We need the robot-side housing of a pneumatic ring-stretching gripper, 300 a year. Heights run from its mounting face.

- Lower piston: 50 mm bore, rim at 15 to 27, lifts 10. Its bumper then hits a wall at 38 with about 5 kN, every cycle.
- Upper piston: 60 mm bore, rests on the wall's top at 45; its rim rises to 72.
- A 12 mm sliding rod passes through the wall, sealed.
- Bottom cover: 52 mm spigot at 5.5 to 11, on a 55 × 2 DIN 472 circlip at 2 to 4.
- Four 8 mm posts at radius 35.5, at 0, 90, 180 and 270°, feet at 73, with M5 screws through them from below.
- A setting ring turns on an 84 mm land at 70 to 76.
- Adapter: radius 36, M6 at 60, 120, 240 and 300°, 6 mm dowels at 75 and 285°.

Air lifts both pistons and springs return them; the room above each piston breathes through an M5 breather. The air reaches 8 bar through G1/8 fittings, or through the adapter into two M5 ports in the base, which are otherwise plugged. Round 4 mm magnetic switches must read both pistons from outside.

The body is one piece of 6061-T6, so the wall between the cylinders needs no joint or seal round its edge. It is turned and milled, the bores are honed, and a 25 µm hard coat resists wear.

The wall is 7 mm thick. Its root has a 0.8 mm radius on the lower side, where the bumper's blows would start a crack. A relief groove 0.5 mm deep at the wall end of each bore lets the hone run out.

The lower bore opens from 50 to 52 and 55 mm, with lead-ins at the steps. The piston's O-ring so passes the circlip groove and air inlet without being squeezed over their edges.

Four switch slots run up from the base to 67.5 mm. Their floors at radius 33 leave 2.5 mm to the upper relief groove, where 8 bar gives 0.8 × 30.5 / 2.5 = 10 MPa. A flat at 42 mm from the axis gives the fittings a square face.

The part in CadQuery (millimetres):

```python
"""Body."""

from math import cos, radians, sin, tan
import cadquery as cq

EDGE = 0.3
CHAMFER = 0.5
LEAD, LEAD_LENGTH = 0.6, 1.6  # 20 degree lead-in for seals
POINT_ANGLE, REAM_SHORT = 140, 0.6  # a reamer stops short of the drill's point
G18 = 9.728  # ISO 228 G1/8
TAP_DRILL = {4: 3.3, 5: 4.2, 6: 5.0, G18: 8.8}
BODY_D, BODY_H = 90, 70
LAND_D, LAND_H = 84, 6  # the plain boss that the collar turns on and its lock screw bears on
BODY_TOP = BODY_H + LAND_H
SPREAD_BORE, EJECT_BORE = 60, 50  # honed, H8
WALL_Z, WALL_T, WALL_FILLET = 38, 7, 0.8  # the wall between the two cylinders takes the ejector's blows, and has a round root on that side
WALL_TOP, WALL_SEAL_Z = WALL_Z + WALL_T, WALL_Z + 2.5
BORE_RELIEF, BORE_RELIEF_W = 0.5, 2.4  # run-outs for the hone; the spreading inlet and the ejector's vent open into them, where no seal comes
COVER_BORE, COVER_BORE_Z, CLIP_BORE, CLIP_BORE_Z = 52, 15, 55, 5.5
CLIP_GROOVE_W = 2.15
CLIP_GROOVE_DEPTH = 1.5
GROOVE_ANGLES = (-41, -20, 20, 41)
GROOVE_W, GROOVE_DEPTH, GROOVE_END_Z = 6, 4.5, 64.5
SLOT_W, SLOT_FLOOR = 3.2, 33  # C-slot for 4 mm round cylinder switches
SLOT_FOOT_W, SLOT_FOOT_H = 6, 3.5
PORT_ANGLE, PORT_FACE, PORT_FACE_Z = 150, 42, (3, 54)
SPREAD_PORT, EJECT_PORT = (7, WALL_TOP), (-7, 12.5)  # across the flat and up
EJECT_VENT, SPREAD_VENT = (-9, WALL_Z - BORE_RELIEF_W / 2), (-9, 48)  # a sintered breather for each spring room
PORT_THREAD, PORT_DRILL, INLET_DEPTH = 7, 9, 19
PASSAGE_D, PASSAGE_AT = TAP_DRILL[5], 32.5  # wide enough to close the jaws in 0.05 s
VENT_D, RISER_D = 2, 3  # into the lower bore, and up the wall to the top face, where the upper spring room breathes
RISER_DEPTH = BODY_TOP - SPREAD_VENT[1] + 1
SMALL_PORT, SMALL_PORT_THREAD, VENT_DRILL = 5, 6.5, 10  # M5 hose-free ports and vents
MOUNT_R, MOUNT_ANGLES = 36, (60, 120, 240, 300)
MOUNT_M, MOUNT_THREAD, MOUNT_DRILL = 6, 12, 15
DOWEL_D, DOWEL_DEPTH, DOWEL_ANGLES = 6, 8, (75, 285)  # ISO 2338 dowels, off the diameter so that the adapter seats one way only
POSTS = 4
POST_R = 35.5
POST_D = 8
POST_SEAT = 3
TIE_HOLE = 5.5
TIE_COUNTERBORE = 9
TIE_Z = 35
SEAL_GROOVE_W = 2.6
ROD_SEAL_DEPTH = 1.7
ROD_D = 12
ROD_HOLE = 12.3
COVER_Z = 4


def polar(r, angle, across=0):
    """x, y of a point r out along angle, and across to its left."""
    a = radians(angle)
    return r * cos(a) - across * sin(a), r * sin(a) + across * cos(a)


def point_length(d):
    return d / 2 / tan(radians(POINT_ANGLE / 2))


def reamer_drill(d):
    return round(d - 0.2, 1)


def turned(points):
    """A half section revolved about Z, from (radius, z) corners."""
    return cq.Workplane("XZ").polyline(points).close().revolve(360, (0, 0, 0), (0, 1, 0))


def hole(*steps, mouth=EDGE, point=True):
    """A stepped hole from z = 0 down, as (diameter, depth) pairs, with a chamfered mouth and a drill's point."""
    first, (last, depth) = steps[0][0] / 2, steps[-1]
    points, top = [(0, 0), (first + mouth, 0)], mouth
    for d, bottom in steps:
        points += [(d / 2, -top), (d / 2, -bottom)]
        top = bottom
    points.append((0, -depth - point * point_length(last)))
    return turned(list(dict.fromkeys(points))).val()


def tapped(m, thread, drill):
    return hole((m, thread), (TAP_DRILL[m], drill))


def reamed(d, depth):
    return hole((d, depth), (reamer_drill(d), depth + REAM_SHORT))


def ring(outer, inner, width, z):
    """A groove or plain ring whose middle is at z."""
    return turned([(inner / 2, z - width / 2), (outer / 2, z - width / 2), (outer / 2, z + width / 2), (inner / 2, z + width / 2)])


def side(angle, out, across=0, z=0):
    """A plane that faces outward at angle, its x up the axis."""
    return cq.Plane(origin=(*polar(out, angle, across), z), xDir=(0, 0, 1), normal=(*polar(1, angle), 0))


def below(x, y, z=0):
    return cq.Location(cq.Vector(x, y, z), cq.Vector(1, 0, 0), 180)


BODY_OUTSIDE = [(BODY_D / 2 - EDGE, 0), (BODY_D / 2, EDGE), (BODY_D / 2, BODY_H - EDGE), (BODY_D / 2 - EDGE, BODY_H), (LAND_D / 2, BODY_H),
                (LAND_D / 2, BODY_TOP - CHAMFER), (LAND_D / 2 - CHAMFER, BODY_TOP)]
BODY_COVER_SEAT = [(CLIP_BORE / 2 + CHAMFER, 0), (CLIP_BORE / 2, CHAMFER), (CLIP_BORE / 2, CLIP_BORE_Z), (COVER_BORE / 2 + LEAD, CLIP_BORE_Z),
                   (COVER_BORE / 2, CLIP_BORE_Z + LEAD_LENGTH), (COVER_BORE / 2, COVER_BORE_Z), (EJECT_BORE / 2 + LEAD, COVER_BORE_Z)]
BODY_EJECT_BORE = [(EJECT_BORE / 2, COVER_BORE_Z + LEAD_LENGTH), (EJECT_BORE / 2, WALL_Z)]
BODY_ROD_HOLE = [(ROD_HOLE / 2 + EDGE, WALL_Z), (ROD_HOLE / 2, WALL_Z + EDGE), (ROD_HOLE / 2, WALL_TOP - EDGE), (ROD_HOLE / 2 + EDGE, WALL_TOP)]
BODY_SPREAD_BORE = [(SPREAD_BORE / 2, WALL_TOP), (SPREAD_BORE / 2, BODY_TOP - LEAD_LENGTH)]
BODY_MOUTH = [(SPREAD_BORE / 2 + LEAD, BODY_TOP)]
ROD_SEAL_D = ROD_D + 2 * ROD_SEAL_DEPTH
CLIP_GROOVE = (CLIP_BORE + 2 * CLIP_GROOVE_DEPTH, CLIP_GROOVE_W, COVER_Z - CLIP_GROOVE_W / 2)  # diameter, width, middle
EJECT_RELIEF = (EJECT_BORE + 2 * BORE_RELIEF, BORE_RELIEF_W, WALL_Z - BORE_RELIEF_W / 2)
SPREAD_RELIEF = (SPREAD_BORE + 2 * BORE_RELIEF, BORE_RELIEF_W, WALL_TOP + BORE_RELIEF_W / 2)
WALL_GROOVE = (ROD_SEAL_D, SEAL_GROOVE_W, WALL_SEAL_Z)

mount, dowel = tapped(MOUNT_M, MOUNT_THREAD, MOUNT_DRILL), reamed(DOWEL_D, DOWEL_DEPTH)
tie = hole((TIE_COUNTERBORE, TIE_Z), (TIE_HOLE, BODY_TOP), point=False)
seat = hole((POST_D, POST_SEAT), point=False)
port = hole((G18, PORT_THREAD), (TAP_DRILL[G18], PORT_DRILL))
vent = tapped(SMALL_PORT, SMALL_PORT_THREAD, VENT_DRILL)
inlet, outlet, riser = hole((PASSAGE_D, INLET_DEPTH), mouth=0), hole((VENT_D, INLET_DEPTH), mouth=0), hole((RISER_D, RISER_DEPTH), mouth=0)

body = turned(BODY_OUTSIDE + (BODY_COVER_SEAT + BODY_EJECT_BORE + BODY_ROD_HOLE + BODY_SPREAD_BORE + BODY_MOUTH)[::-1])
for d, width, z in (CLIP_GROOVE, EJECT_RELIEF, WALL_GROOVE, SPREAD_RELIEF):
    body = body.cut(ring(d, ROD_D, width, z))
body = (
    body.edges("%CIRCLE")
    .filter(lambda e: abs(e.Center().z - WALL_Z) < 1e-3 and e.radius() > EJECT_BORE / 2)
    .fillet(WALL_FILLET)
)

# Sensor grooves, open at the base and closed under the collar
for angle in GROOVE_ANGLES:
    for width, floor, height in ((GROOVE_W, BODY_D / 2 - GROOVE_DEPTH, BODY_D / 4), (SLOT_W, SLOT_FLOOR, BODY_D / 4), (SLOT_FOOT_W, SLOT_FLOOR, SLOT_FOOT_H)):
        body = body.cut(cq.Workplane(side(angle, floor)).slot2D(2 * GROOVE_END_Z + width, width).extrude(height))
    body = body.cut(
        cq.Workplane(side(angle, BODY_D / 2 - CHAMFER))
        .slot2D(2 * GROOVE_END_Z + GROOVE_W, GROOVE_W)
        .extrude(2 * CHAMFER, taper=-45)
    )

# Port face
low, high = PORT_FACE_Z
body = body.cut(cq.Workplane(side(PORT_ANGLE, PORT_FACE, z=(low + high) / 2)).rect(high - low, BODY_D).extrude(BODY_D / 4))

# Side ports and vents
for (across, z), holes in ((SPREAD_PORT, (port, inlet)), (EJECT_PORT, (port, inlet)), (EJECT_VENT, (vent, outlet)), (SPREAD_VENT, (vent,))):
    for cutter in holes:
        body = body.cut(cutter.moved(cq.Location(side(PORT_ANGLE, PORT_FACE, across, z))))
body = body.cut(riser.moved(cq.Location(cq.Vector(*polar(PASSAGE_AT, PORT_ANGLE, SPREAD_VENT[0]), BODY_TOP))))

# Hose-free ports in the base, with passages up the wall
for across, z in (SPREAD_PORT, EJECT_PORT):
    passage = tapped(SMALL_PORT, SMALL_PORT_THREAD, z - PASSAGE_D / 4)
    body = body.cut(passage.moved(below(*polar(PASSAGE_AT, PORT_ANGLE, across))))

# Mounting face
for angle in MOUNT_ANGLES:
    body = body.cut(mount.moved(below(*polar(MOUNT_R, angle))))
for angle in DOWEL_ANGLES:
    body = body.cut(dowel.moved(below(*polar(MOUNT_R, angle))))

# Head screws and post seats
for i in range(POSTS):
    x, y = polar(POST_R, i * 360 / POSTS)
    body = body.cut(tie.moved(below(x, y)))
    body = body.cut(seat.moved(cq.Location(cq.Vector(x, y, BODY_TOP))))

result = body
```
